A 90 kg counterweight slides up and down two upright steel rods of 24 mm diameter at 500 mm/s, and on each rod one of these guides sits on the weight's top face and one under its bottom face. The weight's near face is 16 mm from the rod's axis, a sheet guard stands 24 mm behind that axis, and the off-centre chain presses each guide against its rod with about 35 N. There is wood dust, nobody will oil the rods regularly, and 240 guides are needed a year.

Dry running in dust suggests a plain plastic guide. Ball bushings would need seals and closely aligned rods. On 24 x 20 mm of bore the pressure is 35 / 480 = 0.07 MPa, which acetal takes dry at this speed.

The shoe is a 105 x 44 x 20 mm block, sawn from bar, then bored and drilled in one clamping. The bore is 24.4 mm, so two long rods that aren't quite parallel don't jam it, and a lead-in eases it onto the rod. Behind the rod the block ends 17 mm from the axis, 7 mm clear of the guard.

Acetal creeps under a tight screw. The two fixing holes are therefore 12.1 mm, for steel sleeves as long as the shoe is thick, and M8 screws clamp the steel. They sit 45 and 75 mm from the rod's axis, well inside the weight's edge.

The part in CadQuery (millimetres):

```python
"""Guide shoe."""

import cadquery as cq

LEAD_IN = 0.8
ROD_D = 24
ROD_PLAY = 0.4
SHOE_L, SHOE_W, SHOE_T, SHOE_NOSE, SLEEVE_D, SHOE_SCREWS = 105, 44, 20, 17, 12, [(45, 0), (75, 0)]

BORE_D = ROD_D + ROD_PLAY

result = (
    cq.Workplane("XY", origin=(SHOE_L / 2 - SHOE_NOSE, 0, 0))
    .box(SHOE_L, SHOE_W, SHOE_T, centered=(True, True, False))
    .faces(">Z")
    .workplane(origin=(0, 0, SHOE_T))
    # A pilot bore with its lead-in.
    .cskHole(BORE_D, BORE_D + 2 * LEAD_IN, 90)
    .pushPoints(SHOE_SCREWS)
    .hole(SLEEVE_D + 0.1)
)
```
